- Holds an open book's cover down on its sloping table while the pages are turned. It lies between cover and pages. 120 a year.
- Datum: the table's surface and the line of the book's spine; distances run outward.
- The cover rests on an 8 mm foam pad that ends at 285, and is about 3 mm thick. The hold-down must press at 24, where the cover joins the spine, with about 7 N.
- Hinge: 4 mm pins at 300, 8 mm below the surface, standing out of a bar 73.4 mm long. The table is 2 mm thick, and notched beside the bar from 293 outward, 36 to 40 mm from the middle.
- Two 30 N tension springs, which gain 0.67 N with each mm of stretch, pull toward a rod at 175, 112 mm below the surface, 38 mm either side of the middle.
- A hand opens it by 15 degrees, where it must stop by itself.

It lies under the pages, so it has to be thin: 2 mm aluminium 5052, laser cut and bent, with the inner corners rounded at 8 mm for the paper.

The plate runs from the spine joint at 24 mm to beyond the hinge. It is 124 mm wide over the cover and narrows to 70 mm before the hinge, where it measures 78 mm over the ears. Two ears bend down through the table's notches, turn on the pins and run back under the table to the springs. There the springs have a lever of about 35 mm, so the toe presses with 2 × 30 × 35 / 276 = 7.6 N. At the narrow end that bends the sheet to about 45 MPa, well within what it bears.

The ears are 10 mm wide in the notches, but their roots reach inward to 287, just short of the pad, and are 18 mm wide. Each is twisted by 30 × 35 = 1050 N mm, which at a width of 10 mm would make 90 MPa of shear. At the stop the springs are 11 mm longer and pull with 37 N each, their lever grows to 48 mm and the shear would grow to at least 153 MPa, while the sheet yields at about 110 MPa. At 18 mm it is 47 MPa when closed and 80 MPa at the stop. A hand that lifts on against the stop makes the roots yield from about 13 × 110 / 80 = 18 N near the toe. The wide part ends 2 mm above the table, so it needs no longer notches.

The ears also make the stop: at 15 degrees their upper edges meet the table's underside. A 66 mm lip, bent up at the outer end, gives the fingers a hold, but a heavy one: its edge is only 32 mm from the pins, so opening starts there at 2 × 30 × 35 / 32 = 66 N. Lifted by its long edge near the toe, the plate takes about 8 N at first and 13 N at the stop.

The model, in CadQuery:

```python
"""Cover plate. The book's cover is laid on the pad under it. Its two ears turn on the hinge bar and run on under the table, where the springs pull them down and the table stops them."""

from math import atan2, cos, degrees, radians, sin, tan
import cadquery as cq

PLATE_T = 2
LUG_H = 7
PAD_T = LUG_H + 1
COVER_T = 3
COVER_PLATE, COVER_LIP, COVER_EYE = [(24, 62), (237, 62), (262, 39), (308, 39)], (33, 7), (282, 9, 5)  # half of the cover clamp; its toe lies at the book's joint
COVER_PIVOT = (300, -8)
COVER_LIFT = 15
COVER_EAR_S = (295, 305)
COVER_ROOT = (287, 2)  # above the table the ears are wider, against the springs' twist: inner end, height over the table
COVER_HOOK = (243, 5.5)
HINGE_PIN = (4, 16, 10)
COVER_HOOK_D = 3

COVER_TILT = degrees(atan2(COVER_T, COVER_PIVOT[0] - COVER_PLATE[0][0]))  # it lies flat on a cover, and on its toe without one


def opened(s, n):
    """The (x, z) on the closed cover plate of a point that is given with the plate open."""
    a = radians(COVER_LIFT - COVER_TILT)
    x, z = s - COVER_PIVOT[0], n - COVER_PIVOT[1]
    return COVER_PIVOT[0] + x * cos(a) - z * sin(a), COVER_PIVOT[1] + x * sin(a) + z * cos(a)


(end, neck), (lip, rise), (root, heel), r, z = COVER_PLATE[-1], COVER_LIP, COVER_EAR_S, COVER_HOOK[1], PAD_T + COVER_T + PLATE_T
bend_r = 2 * PLATE_T  # outside radius of the bends
side = neck - bend_r  # the flat plate ends here, beside the ears
lip_x = end - PLATE_T * tan(radians(22.5))  # and here, before the lip

# flat plate
(x0, y0), (x1, y1), (x2, y2) = COVER_PLATE[:3]
half = [(x0, y0), (x1, y1), (x2 + (x2 - x1) / (y1 - y2) * bend_r, side), (lip_x, side)]
plate = (
    cq.Workplane("XY", origin=(0, 0, z - PLATE_T))
    .polyline(half + [(x, -y) for x, y in half[::-1]])
    .close()
    .extrude(PLATE_T)
    .edges("|Z and <X")
    .fillet(8)
    .edges(cq.selectors.NearestToPointSelector((x1, y1, z - PLATE_T / 2)))
    .fillet(8)
)

# ear, with its hinge and hook holes
tip = opened(heel + 1, -PLATE_T - 2 * r + 2)
ear_z = z - bend_r
heel_x = heel + (tip[0] - heel) * bend_r / (z - tip[1])
under = opened(root, -PLATE_T)
outline = [
    (COVER_ROOT[0], ear_z),
    (heel_x, ear_z),
    tip,
    opened(heel - 2, -PLATE_T - 2 * r - 1),
    opened(COVER_HOOK[0] - r, -PLATE_T - 2 * r),
    opened(COVER_HOOK[0] - r, -PLATE_T),
    (root, under[1] + (root - under[0]) * tan(radians(COVER_LIFT))),
    (root, COVER_ROOT[1]),
    COVER_ROOT,
]
outer = cq.Workplane("XZ", origin=(0, neck, 0))
ear = (
    outer.polyline(outline)
    .close()
    .extrude(PLATE_T)
    .edges("|Y")
    .filter(lambda e: e.Center().x < root - 20)
    .fillet(r - 0.5)
    .cut(cq.Workplane("XZ", origin=(0, neck, 0)).moveTo(*COVER_PIVOT).circle((HINGE_PIN[0] + 0.1) / 2).extrude(PLATE_T))
    .cut(cq.Workplane("XZ", origin=(0, neck, 0)).moveTo(*opened(COVER_HOOK[0], -PLATE_T - COVER_HOOK[1])).circle(COVER_HOOK_D / 2).extrude(PLATE_T))
)

# bend between plate and ear
c = cos(radians(45))
bend = (
    cq.Workplane("YZ", origin=(COVER_ROOT[0], 0, 0))
    .moveTo(side, z)
    .threePointArc((side + bend_r * c, ear_z + bend_r * c), (neck, ear_z))
    .lineTo(neck - PLATE_T, ear_z)
    .threePointArc((side + PLATE_T * c, ear_z + PLATE_T * c), (side, z - PLATE_T))
    .close()
    .extrude(heel_x - COVER_ROOT[0])
)
ear = ear.union(bend)


def on_bend(radius, angle):
    """A point of the lip's bend, at an angle from its start."""
    return lip_x + radius * sin(radians(angle)), z + PLATE_T - radius * cos(radians(angle))


# lip, bent up at the end
lip_up = (
    cq.Workplane("XZ", origin=(0, lip, 0))
    .moveTo(lip_x, z)
    .threePointArc(on_bend(PLATE_T, 22.5), on_bend(PLATE_T, 45))
    .lineTo(end + rise, z + rise)
    .lineTo(end + rise + PLATE_T * c, z + rise - PLATE_T * c)
    .lineTo(*on_bend(bend_r, 45))
    .threePointArc(on_bend(bend_r, 22.5), (lip_x, z - PLATE_T))
    .close()
    .extrude(2 * lip)
)

eye = (
    cq.Workplane("XY", origin=(COVER_EYE[0], 0, z - PLATE_T))
    .slot2D(*COVER_EYE[1:])
    .extrude(PLATE_T)
)

result = plate.union(ear).union(ear.mirror("XZ")).union(lip_up).cut(eye)
```
